Inner frame of a hand pipette; it carries the plunger mechanism inside the handle. Heights in mm from its lower face, on the plunger axis.

- Handle: egg-shaped seat (radius 11.74 on the axis, 7.74 centred 11 behind), with a downward-facing step at 2. Slots 8 × 3 left and right, lower edge at 14, inner wall 11.2 from the axis. Ribs grip Ø19.5 at 102 to 108.
- Below: M16 × 1 nose, 6.5 engaged, flange at 0.
- Ø14.3 piston head runs between 8 and 24.
- Ø5 rod; its Ø9 collar stops at 76.5.
- Ø14.4 spring and Ø8.4-bore sleeve land at 79.
- M17 × 1 nut, underside at 98.5 ± 1; above its thread a 1.5 cord ring on Ø14.7.
- Ejector leg Ø5.7, 4.4 wide, 14.1 behind the axis, with a flat front at 11.8 behind. Its Ø7.2 spring stands on the core at 2. Its sprung barbs, 5.5 across, sit below 0 and must catch there when the ejector's own sleeve is taken off for cleaning.
- Lens 7.85 × 21.65 on a 0.5 film, on the left, centred at 40, outer face at radius 10.7.
- 40 N down, 50 N up.
- 30,000 a year.

All plunger stops and threads sit in one piece, so play in the handle can't alter the stroke. Acetal gives stiff threads and slides well. It is injection moulded, with unscrewing cores from both ends and split jaws outside.

- A 2.5 mm shelf at 76.5 stops the collar below and the sleeve above. Its 6 mm hub guides the rod in a Ø5.3 hole.
- The lower bore narrows upward with draft and leaves the piston head 0.11 to 0.23 mm a side.
- The egg-shaped foot is 0.04 mm a side oversize: it keys the core and takes the upward load.
- Two arms, 6 mm wide and 12.5 mm long, catch 0.7 mm in the slots. At 20 N each, 3 mm off the arm's middle, they see about 18 MPa. The barbs' undersides rise 15° outward so that they can swing in over the slot's edge.
- A shoulder at 97.5 stops the nut one turn in. The plain Ø17.2 bore above the thread squeezes the ring about 17 %.

CAD program (CadQuery, mm):

```python
"""Core."""

from math import radians, tan
import cadquery as cq

draft = 0.5
slope = tan(radians(draft))
handle_z = 129
core_z = 140
shelf_z = 216.5
nut_z = 238.5
front_r, back_r, back_x, wall, skirt = 13, 9, 11, 1.6, 1.15
window_h = 51
slot_h = 26.5
slot_l = 3
core_d, core_top_d, core_bore, core_top_bore = 18.6, 19.6, 14.8, 15.3
core_l, foot_t, foot_press, shelf_t, hub_d, hub_h = 108, 2, 0.04, 2.5, 7.8, 6
foot_h = core_z + foot_t - handle_z  # the foot seats on a step in the handle, close to the latches
pitch, cone_thread, nut_thread, thread_l = 1, 16, 17, 7.5
drag_bore, drag_l = 17.2, 4.5  # plain bore for the friction ring, above the nut's thread
nut_seat = nut_z - pitch - core_z  # shoulder that stops the calibration nut one turn in
latch_w, latch_l, slit, barb, barb_angle, latch_play = 6, 12.5, 1.2, 0.7, 15, 0.3
pane_w = 7.8
pane_l = 21.6
pocket_y = 8.5
lens_r = 10.7
rod_d = 5
pusher_x = 11.8
leg_x = 14.1
leg_d = 5.7
fork_w = 4.4


def profile(*points):
    """Half section of a round piece, from corners (radius, height)."""
    return cq.Workplane("XZ").polyline(points).close()


def egg(inset=0):
    """Outline of the room in the handle: a round front and a smaller round back."""
    front, back, turn = front_r - inset, back_r - inset, (front_r - back_r) / back_x
    side = (1 - turn**2) ** 0.5
    return (
        cq.Workplane("XY")
        .moveTo(turn * front, side * front)
        .threePointArc((-front, 0), (turn * front, -side * front))
        .lineTo(back_x + turn * back, -side * back)
        .threePointArc((back_x + back, 0), (back_x + turn * back, side * back))
        .close()
    )


def leg_section(play=0):
    """The pusher's leg: round for its spring, with flats from which the barbs stand out."""
    return (
        cq.Sketch()
        .push([(leg_x, 0)])
        .circle(leg_d / 2 + play)
        .reset()
        .push([(pusher_x - play + leg_d, 0)])
        .rect(2 * leg_d, fork_w + 2 * play, mode="i")
        .reset()
    )


shelf, top = shelf_z - core_z, shelf_z + shelf_t - core_z
hole = rod_d / 2 + 0.15
latch_h = handle_z + slot_h - slot_l / 2 - core_z
pane = cq.Workplane("XZ", origin=(0, -pocket_y, handle_z + window_h - core_z))
sill, rise = front_r - wall - slot_h * slope, tan(radians(barb_angle))
upright = (True, True, False)

# a barb dips as its arm bends in, so its underside rises outward to swing over the slot's edge
barbs = (
    profile((core_bore / 2, latch_h), (sill - latch_play / rise, latch_h), (sill + barb, latch_h + latch_play + barb * rise), (sill + barb, latch_h + 1),
            (sill - 0.1, latch_h + slot_l - 0.3), (core_bore / 2, latch_h + slot_l + 1.5))
    .revolve()
    .intersect(cq.Workplane("XY").box(latch_w, 2 * front_r, core_l, centered=upright))
)

core = egg(skirt + foot_h * slope - foot_press).extrude(foot_t)  # the foot is a tight fit in the handle, and keys it
core = core.union(
    profile((0, 0), (core_top_d / 2, 0), (core_top_d / 2, thread_l), (core_d / 2, thread_l + 1.5), (core_d / 2, top), (core_top_d / 2, top + 1.5),
            (core_top_d / 2, core_l - 0.4), (core_top_d / 2 - 0.4, core_l), (0, core_l))
    .revolve()
)

# frame and pocket for marker and lens
frame = (
    pane.box(pane_w + 2.6, pane_l + 2.6, 5)
    .edges("|Y")
    .fillet(2)
    .intersect(cq.Workplane("XY").circle(lens_r).extrude(core_l))
)
pocket = (
    pane.box(pane_w, pane_l, 3, centered=upright)
    .edges("|Y")
    .fillet(1)
    .union(pane.box(2.4, pane_l + 3, 3, centered=upright))  # clears the lens's gate either way round
)
core = core.union(frame).cut(pocket).union(barbs)

# slits that free the two latches
slits = (
    cq.Workplane("XY", origin=(0, 0, latch_h - slit))
    .box(latch_w + 2 * slit, 2 * front_r, latch_l + slit, centered=upright)
    .cut(cq.Workplane("XY", origin=(0, 0, latch_h)).box(latch_w, 2 * front_r, latch_l, centered=upright))
)
core = core.cut(slits)

core = core.cut(
    profile((0, 0), (cone_thread / 2, 0), (cone_thread / 2, thread_l), (core_bore / 2, thread_l + 0.6), (core_bore / 2 - (shelf - thread_l) * slope, shelf),
            (hole + 0.4, shelf), (hole, shelf + 0.4), (hole, top + hub_h), (hub_d / 2 - 0.1, top + hub_h), (hub_d / 2, top),
            (core_top_bore / 2 - (nut_seat - top) * slope, top), (core_top_bore / 2, nut_seat), (nut_thread / 2, nut_seat), (nut_thread / 2, core_l - drag_l),
            (drag_bore / 2 - 0.02, core_l - drag_l), (drag_bore / 2 + 0.03, core_l - 0.6), (drag_bore / 2 + 0.3, core_l), (0, core_l))
    .revolve()
)

# guides the ejector's leg, and catches the leg's barbs while the ejector's own sleeve is off
core = core.cut(cq.Workplane("XY").placeSketch(leg_section(0.15)).extrude(foot_t))

result = core
```
